This is a SCARA robot's second link, 1,500 a year. Heights count from the robot's foot, x from the elbow axis. At the elbow a reducer seats from below at 217 (Ø58 pilot, eight M4 on Ø71) and a motor from above (Ø50 pilot, four M5 on Ø70). A lifting shaft stands at x = 175. Round it sit a Ø56 nut with its flange at 242 (six M4 on Ø64), a Ø94 bell at 294 (four M4 and two Ø4 dowels on Ø86) and a Ø80 nose at 222 (four M3 on Ø72).

Motor plates, 44 × 96 mm, slide at x = 55.9 and 107.6, heights 268 and 280; their belts reach the shaft between 253 and 278. Two cable brackets stand at 243, a cover at 248, and a cable leg at the back. An Ø8 stop pin at radius 48 takes 12 kN. A Ø5 pin from below, at the same radius and 200° round from the x direction, holds the elbow at zero while its encoder is set. Under the elbow, the inner arm ends at 204. The tool pushes up with 150 N.

So many seats at different heights suit a casting. I use A356 in a gravity die, with machining stock on the fitted faces, and bore the reducer, motor and nut seats to H7.

The body is an open tub with 7.5 mm walls and a 7 mm floor. Halfway to the shaft the 150 N push bends it with about 13 N m, some 5 MPa even without the shelves. At the elbow a 14 mm deck separates reducer and motor. A drum round the reducer reaches down to 206, 2 mm off the inner arm, and holds the stop pin.

Round the shaft a housing rises to 294 to carry the bell. It is cut away behind x = 166, so both belts run straight out to their motors.

The side walls carry stepped shelves for brackets and motor plates. Guides 2 mm high leave the 96 mm plates 0.4 mm of side play, so they slide squarely while a belt is tensioned. A rear lug takes the cable leg.

The model, in CadQuery:

```python
"""Outer arm frame."""

import math
import cadquery as cq

UP = (0, 0, 1)
DOWN = (0, 0, -1)
PITCH = {3: 0.5, 4: 0.7, 5: 0.8}
FIT = 0.02
LEAD_IN = 0.5
EDGE_BREAK = 0.4  # chamfer on the edges that a hand meets
STOCK, CORE_DRAFT = 1.5, 2  # on the faces of castings that are machined; degrees in their pockets
PLATE_T = 4


def ring(d, count, z, start=0, x=0):
    return [(x + d / 2 * math.cos(a), d / 2 * math.sin(a), z) for a in (math.radians(start + k * 360 / count) for k in range(count))]


def both(points, z):
    return [(x, side * y, z) for x, y in points for side in (1, -1)]


def polar(r, degrees, x=0):
    return (x + r * math.cos(math.radians(degrees)), r * math.sin(math.radians(degrees)))


def lean(height, degrees):
    return height * math.tan(math.radians(degrees))


OUTER_L = 175
BIG_PILOT, BIG_CIRCLE, BIG_SCREW = 50, 70, 5  # 200 and 400 W
J2_GEAR_CIRCLE, J2_GEAR_SCREW = 71, 4  # strain wave unit, size 17
GEAR_PILOT = 58
GEAR_PILOT_H = 5
GEAR_SCREWS = 8
GEAR_START = 22.5
DECK, MOTOR_SEAT, MOTOR_SEAT_R = 14, 66, 10  # wall between motor and reducer, and the motor's seat in it
GROOVE_W = 2.1
GROOVE_H = 1.15
STOP_D = 8
J2_STOP_R = 48
STOP_IN = 18
ZERO_D = 5
J2_ZERO_TURN = 200
J2_GEAR_Z = 217
NUT_D = 56
NUT_CIRCLE = 64
SPLINE_Z, HOUSING_TOP = 242, 294  # the seats of the nut's flange and of the bell
LIFTING, ROLLING = (OUTER_L - 67.4, 286), (OUTER_L - 119.1, 274)  # x and z of the motors' faces; both motors stand shaft down
MOTOR_PLATE = (44, 96)
MOTOR_PLATE_T = 6
SLOT_X = 12
SLOT_Y = 41
FRAME_Z, SEAM, FRAME_R, FRAME_CORNER, FRAME_NOSE, CORNER_R, FRAME_EDGE = 221, 248, 60, (217.5, 53), 229.5, 25, 5
DRUM_Z, DRUM_R, FRAME_DRAFT = 206, 58.2, 1.5
FRAME_WALL, FLOOR_Z, TUB_X, LIP_IN, LIP_H, DRUM_BORE, SEAT_R = 7.5, 228, (-35, 150), 3.3, 3, 82, 45
HOUSING_R, HOUSING_IN, HOUSING_X, NUT_SEAT_D, NUT_BOSS_R, NUT_PLATE_CIRCLE = 47.3, 39, 166, 74, 40, 86
SHELF_Y, SHELF_Z, SHELF_X, MOTOR_BED, BED_R, GUIDE_H = 34, 243, (-19, 35, 86, 131), (54, MOTOR_PLATE[1] + 0.4), 5, 2  # stepped shelves for the brackets and both motor plates
LUG_W, LUG_TOP, LUG_SCREWS = 40, 264, (9, 12.5)  # at the back, for the cable leg: the screws' height over the seam, and across
J2_MOTOR_Z = J2_GEAR_Z + DECK
BEDS = [(x, 0, z - MOTOR_PLATE_T) for x, z in (LIFTING, ROLLING)]
NOSE_FLANGE = 80
NOSE_CIRCLE = 72
NOSE_Z, NOSE_SEAT_D = FRAME_Z + 1, NOSE_FLANGE + 1  # its seat is faced in the frame's underside

# Like holes: their mouths, the way in, diameter, depth, whether they are drilled, reamed or tapped, and whether they go through
J2_GEAR_TAPS = (ring(J2_GEAR_CIRCLE, GEAR_SCREWS, J2_GEAR_Z, GEAR_START), UP, J2_GEAR_SCREW, 8, "tap", False)
J2_MOTOR_TAPS = (ring(BIG_CIRCLE, 4, J2_GEAR_Z, 45), UP, BIG_SCREW, DECK, "tap", True)
J2_STOP_HOLE = ([(-J2_STOP_R, 0, DRUM_Z)], UP, STOP_D, STOP_IN, "drill", False)
DRUM_ZERO = ([(*polar(J2_STOP_R, J2_ZERO_TURN), DRUM_Z)], UP, ZERO_D, 8, "ream", False)
SPLINE_TAPS = (ring(NUT_CIRCLE, 6, FRAME_Z, x=OUTER_L), UP, 4, SPLINE_Z - FRAME_Z, "tap", True)
HOUSING_TAPS = (both([polar(NUT_PLATE_CIRCLE / 2, a, OUTER_L) for a in (30, 88)], HOUSING_TOP), DOWN, 4, 10, "tap", False)
HOUSING_DOWELS = (both([polar(NUT_PLATE_CIRCLE / 2, 60, OUTER_L)], HOUSING_TOP), DOWN, 4 - FIT, 7, "ream", False)  # reamed under size for the press fit
BED_TAPS = [(both([(x - SLOT_X, SLOT_Y), (x + SLOT_X, SLOT_Y)], z), DOWN, 4, 11, "tap", False) for x, _, z in BEDS]
BRACKET_TAPS = (both([(-6, 43), (21, 43)], SHELF_Z), DOWN, 4, 9.5, "tap", False)
NOSE_TAPS = (ring(NOSE_CIRCLE, 4, NOSE_Z, 45, OUTER_L), UP, 3, 7.5, "tap", False)
SKIRT_DRAFT = 3.5
COVER_WALL = 2.5
BACK_X = -49
BACK_LEAN = 5


def rod(d, z0, z1, at=(0, 0)):
    return cq.Workplane("XY", origin=(at[0], at[1], z0)).circle(d / 2).extrude(z1 - z0)


def spin(profile, at=(0, 0)):
    """Revolves (radius, height) points about an upright axis."""
    return cq.Workplane("XZ", origin=(at[0], at[1], 0)).polyline(profile).close().revolve(360, (0, 0, 0), (0, 1, 0))


def rounded(w, h, r, z, at=(0, 0)):
    return cq.Workplane("XY", origin=(at[0], at[1], z)).placeSketch(cq.Sketch().rect(w, h).vertices().fillet(r))


def downward(z):
    """A workplane at that height that looks down."""
    return cq.Workplane(cq.Plane((0, 0, z), (1, 0, 0), DOWN))


def drill(at, way, d, depth, kind, through):
    """The tools that cut like holes. A blind one ends in the drill's point."""
    r = d / 2
    core = {"tap": d - PITCH.get(d, 0), "ream": round(d - 0.2, 1)}.get(kind, d) / 2
    drilled = depth + {"tap": 3 * PITCH.get(d, 0), "ream": 1}.get(kind, 0)
    if through:
        end = [(0, depth)]
    elif core < r:
        end = [(core, depth), (core, drilled), (0, drilled + lean(core, 31))]
    else:
        end = [(0, depth + lean(r, 31))]
    tool = spin([(0, 0), (r, 0), (r, depth), *end]).val()
    return cq.Compound.makeCompound([tool.moved(cq.Location(cq.Plane(p, None, way))) for p in at])


def bore(d, mouth, floor, at=(0, 0)):
    """A fitted bore with its lead-in."""
    way = math.copysign(LEAD_IN, floor - mouth)
    return spin([(0, mouth), (d / 2 + LEAD_IN, mouth), (d / 2, mouth + way), (d / 2, floor), (0, floor)], at)


def tangent(r, point):
    """Where a line from the point touches the circle about the origin, on its +y side."""
    return polar(r, math.degrees(math.atan2(point[1], point[0]) + math.acos(r / math.hypot(*point))))


def flip(point):
    return (point[0], -point[1])


def arm_plan(inset=0):
    touch = tangent(FRAME_R, FRAME_CORNER)
    outline = (
        cq.Workplane("XY")
        .moveTo(*flip(touch))
        .lineTo(*flip(FRAME_CORNER))
        .threePointArc((FRAME_NOSE, 0), FRAME_CORNER)
        .lineTo(*touch)
        .threePointArc((-FRAME_R, 0), flip(touch))
        .close()
        .val()
    )
    face = cq.Face.makeFromWires(outline)
    outline = face.fillet2D(CORNER_R, [v for v in face.Vertices() if v.X > OUTER_L]).outerWire()
    if inset:
        outline = outline.offset2D(-inset)[0]
    return cq.Sketch().face(outline)


def bevel(z):
    """The ring that a chamfer takes off the edge of the arm's plan at that height."""
    under = cq.Workplane("XY", origin=(0, 0, z - 2 * EDGE_BREAK)).placeSketch(arm_plan(-EDGE_BREAK))
    return under.extrude(2 * EDGE_BREAK).cut(under.extrude(2 * EDGE_BREAK, taper=45))


def frame_skin():
    """All of the frame under the seam, solid."""
    return (
        downward(SEAM)
        .placeSketch(arm_plan())
        .extrude(SEAM - FRAME_Z, taper=FRAME_DRAFT)
        .faces("<Z")
        .edges()
        .fillet(FRAME_EDGE)
        .union(spin([(0, DRUM_Z - STOCK), (DRUM_R, DRUM_Z - STOCK), (DRUM_R + lean(FLOOR_Z - DRUM_Z, FRAME_DRAFT), FLOOR_Z), (0, FLOOR_Z)]))
    )


def back(inset=0):
    """The cover's flat back, or a plane inside it; its x runs up from the seam."""
    c, s = polar(1, BACK_LEAN)
    return cq.Plane((BACK_X + inset * c, 0, SEAM - inset * s), (s, 0, c), (-c, 0, s))


LUG_IN = COVER_WALL + PLATE_T
LUG_TAPS = ([back(LUG_IN).toWorldCoords(at).toTuple() for at in both([LUG_SCREWS], 0)], (-back().zDir).toTuple(), 5, 7.5, "tap", True)


def frame_shelves():
    """A stair along each side wall: the brackets' step, then the beds of the roll and the lift motor's plate."""
    first, roll_x, lift_x, last = SHELF_X
    lift_z, roll_z = [z + GUIDE_H for _, _, z in BEDS]
    left, right = [
        rounded(last - first, SHELF_Y, 4, FLOOR_Z, ((first + last) / 2, side * 1.5 * SHELF_Y)).extrude(lift_z - FLOOR_Z, taper=CORE_DRAFT)
        for side in (1, -1)
    ]
    stair = [(-FRAME_R, SHELF_Z), (roll_x, SHELF_Z), (roll_x + lean(roll_z - SHELF_Z, CORE_DRAFT), roll_z), (lift_x, roll_z), (lift_x + lean(lift_z - roll_z, CORE_DRAFT), lift_z), (-FRAME_R, lift_z)]
    return left.union(right).cut(cq.Workplane("XZ").polyline(stair).close().extrude(2 * FRAME_R, both=True))


def frame_tub(corner=6):
    """The hollow inside the frame's wall, between two straight ends with rounded corners."""
    rear_x, front_x = TUB_X
    r = FRAME_R - FRAME_WALL
    nx, ny = [c / FRAME_R for c in tangent(FRAME_R, FRAME_CORNER)]  # square to the side wall

    # Centres of the corners' arcs
    front = (front_x - corner, (r - corner - (front_x - corner) * nx) / ny)
    rear = (rear_x + corner, math.sqrt((r - corner) ** 2 - (rear_x + corner) ** 2))

    front_end = (front_x, front[1])
    front_side = (front[0] + corner * nx, front[1] + corner * ny)
    touch = (r * nx, r * ny)
    rear_side = (rear[0] * r / (r - corner), rear[1] * r / (r - corner))
    rear_end = (rear_x, rear[1])
    return (
        downward(SEAM + LIP_H)
        .moveTo(*flip(front_end))
        .lineTo(*front_end)
        .tangentArcPoint(front_side, relative=False)
        .lineTo(*touch)
        .tangentArcPoint(rear_side, relative=False)
        .tangentArcPoint(rear_end, relative=False)
        .lineTo(*flip(rear_end))
        .tangentArcPoint(flip(rear_side), relative=False)
        .tangentArcPoint(flip(touch), relative=False)
        .lineTo(*flip(front_side))
        .tangentArcPoint(flip(front_end), relative=False)
        .close()
        .extrude(SEAM + LIP_H - FLOOR_Z, taper=CORE_DRAFT)
    )


def frame_casting():
    shaft, top = (OUTER_L, 0), HOUSING_TOP + STOCK
    shelves = frame_shelves()
    tub = frame_tub().cut(shelves).faces("<Z").edges().fillet(2)

    lug = rounded(LUG_W, LUG_W, 3, SEAM + LIP_H, (TUB_X[0] - LUG_W / 2, 0)).extrude(LUG_TOP - SEAM - LIP_H, taper=CORE_DRAFT)
    inside = cq.Workplane("XY", origin=(0, 0, SEAM)).rect(2 * FRAME_NOSE, 2 * FRAME_R).extrude(LIP_H).union(shelves).union(lug)
    lip = (
        cq.Workplane("XY", origin=(0, 0, SEAM))
        .placeSketch(arm_plan(LIP_IN))
        .extrude(HOUSING_TOP - SEAM, taper=SKIRT_DRAFT)
        .cut(cq.Workplane(back(LUG_IN)).rect(4 * FRAME_R, 4 * FRAME_R).extrude(FRAME_R))
        .intersect(inside)
    )

    front = cq.Plane((HOUSING_X, 0, top), (0, 1, 0), (1, 0, -lean(1, FRAME_DRAFT)))
    housing = spin([(0, SEAM), (HOUSING_R + lean(top - SEAM, FRAME_DRAFT), SEAM), (HOUSING_R, top), (0, top)], shaft).cut(
        cq.Workplane(front).rect(4 * HOUSING_R, 4 * HOUSING_R).extrude(-2 * HOUSING_R)
    )

    return (
        frame_skin()
        .union(lip)
        .union(housing)
        .cut(tub)
        .union(spin([(0, FLOOR_Z), (SEAT_R + 2, FLOOR_Z), (SEAT_R, J2_MOTOR_Z + STOCK), (0, J2_MOTOR_Z + STOCK)]))
        .union(spin([(0, FLOOR_Z), (NUT_BOSS_R + 1, FLOOR_Z), (NUT_BOSS_R, SPLINE_Z + STOCK), (0, SPLINE_Z + STOCK)], shaft))
        .cut(spin([(0, SPLINE_Z + STOCK), (HOUSING_IN - lean(top - SPLINE_Z, FRAME_DRAFT), SPLINE_Z + STOCK), (HOUSING_IN, top), (0, top)], shaft))
    )


def hand_edge(e):
    """The drum's outer edge and the rim of the nose's seat."""
    z, r = e.Center().z, e.radius()
    return (abs(z - DRUM_Z) < 0.01 and r > DRUM_BORE / 2 + 1) or (abs(z - FRAME_Z) < 0.01 and abs(r - NOSE_SEAT_D / 2) < 0.01)


shaft = (OUTER_L, 0)
part = (
    frame_casting()
    .cut(rod(4 * DRUM_R, DRUM_Z, DRUM_Z - 2 * STOCK))
    .cut(rod(DRUM_BORE, DRUM_Z, J2_GEAR_Z))
    .cut(rounded(MOTOR_SEAT, MOTOR_SEAT, MOTOR_SEAT_R, J2_MOTOR_Z).extrude(2 * STOCK))
)

# Pilot bores of reducer and motor through the deck, each with an O-ring's groove at its mouth
for d, mouth, into, depth in ((GEAR_PILOT, J2_GEAR_Z, 1, GEAR_PILOT_H + 1), (BIG_PILOT, J2_MOTOR_Z, -1, DECK)):
    part = part.cut(rod(d + 2 * GROOVE_W, mouth, mouth + into * GROOVE_H))
    part = part.cut(bore(d, mouth + into * GROOVE_H, mouth + into * depth))

part = (
    part.cut(rod(4 * HOUSING_R, HOUSING_TOP, HOUSING_TOP + 2 * STOCK, shaft))
    .cut(rod(NUT_SEAT_D, SPLINE_Z, SPLINE_Z + 2 * STOCK, shaft))
    .cut(bore(NUT_D, SPLINE_Z, FRAME_Z, shaft))
    .cut(rod(NOSE_SEAT_D, FRAME_Z, NOSE_Z, shaft))
    .edges("%CIRCLE")
    .filter(hand_edge)
    .chamfer(EDGE_BREAK)
    .cut(bevel(SEAM))
)
for x, y, z in BEDS:
    part = part.cut(rounded(*MOTOR_BED, BED_R, z, (x, y)).extrude(2 * GUIDE_H))
for pattern in (J2_GEAR_TAPS, J2_MOTOR_TAPS, J2_STOP_HOLE, DRUM_ZERO, SPLINE_TAPS, NOSE_TAPS, HOUSING_TAPS, HOUSING_DOWELS, *BED_TAPS, BRACKET_TAPS, LUG_TAPS):
    part = part.cut(drill(*pattern))

result = part
```
